Two forward-looking cameras in a robot's head must keep their direction to each other, since depth is worked out from their pictures. Design the part that carries both. The yearly need is 20.

Datum: midway between the lenses, which sit at X = ±65. Each camera weighs 22 g and comes from behind. Its 1.6 mm board has four M2 clearance holes on a 34 mm square and stands on feet 3.5 mm high. The lens barrel is 14 mm across and passes forward. In front, round each lens, stands a plastic light shield, held from behind by 2.9 mm tapping screws 25 mm left and right of the lens.

The head offers four posts, 11 mm across, with M4 threads at (±124, ±16). Room: 280 × 60 mm. Beyond the cameras' weight, only soft foam presses on the shields. The air is humid.

One stiff flat piece keeps both cameras in one plane. I cut it by laser from 3 mm aluminium 6061, 264 × 52 mm, which covers the four posts with 8 mm from the outer screws to the ends.

The thickness follows from the cameras' threads. An M2 × 8 screw passes 5.1 mm of board and foot, so 2.9 mm are left to engage: seven pitches in 3 mm of metal, without nuts. Eight such holes are tapped through.

The lenses pass 15 mm holes, with 0.5 mm all round, so the barrels don't touch and the screws alone place the cameras. The shields get 3.2 mm holes and the posts 4.5 mm. A 50 × 26 mm opening lies in the middle.

The bar is anodised against the damp, with the M2 threads masked so that they keep their size.

The part in CadQuery (millimetres):

```python
"""Camera bar."""

import cadquery as cq

CLEAR = {2: 2.4, 3: 3.4, 4: 4.5, 5: 5.5, 6: 6.6}
SHEET_T = 3
EYE_X = 65
BAR = (264, 52)
BAR_SCREW = (124, 16)
BEZEL_SCREW_X = 25
EYE_BOARD = 38
LENS_BORE = 15


def corners(x, y, middle=0):
    return [(i * x, middle + j * y) for j in (-1, 1) for i in (-1, 1)]


def both(*points):
    return [(i * x, y) for x, y in points for i in (-1, 1)]


def camera_holes(board):
    return corners(board / 2 - 2, board / 2 - 2)


EYE_SCREWS = [(x + u, v) for x in (-EYE_X, EYE_X) for u, v in camera_holes(EYE_BOARD)]
BEZEL_SCREWS = [(x + u, 0) for x in (-EYE_X, EYE_X) for u in (-BEZEL_SCREW_X, BEZEL_SCREW_X)]


def rounded(w, h, r):
    return cq.Workplane("XY").rect(w, h).extrude(SHEET_T).edges("|Z").fillet(r)


bar = rounded(*BAR, 5).cut(rounded(50, 26, 8))
for d, points in ((LENS_BORE, both((EYE_X, 0))), (2, EYE_SCREWS), (3.2, BEZEL_SCREWS), (CLEAR[4], corners(*BAR_SCREW))):
    bar = bar.cut(cq.Workplane("XY").pushPoints(points).circle(d / 2).extrude(SHEET_T))

result = bar
```
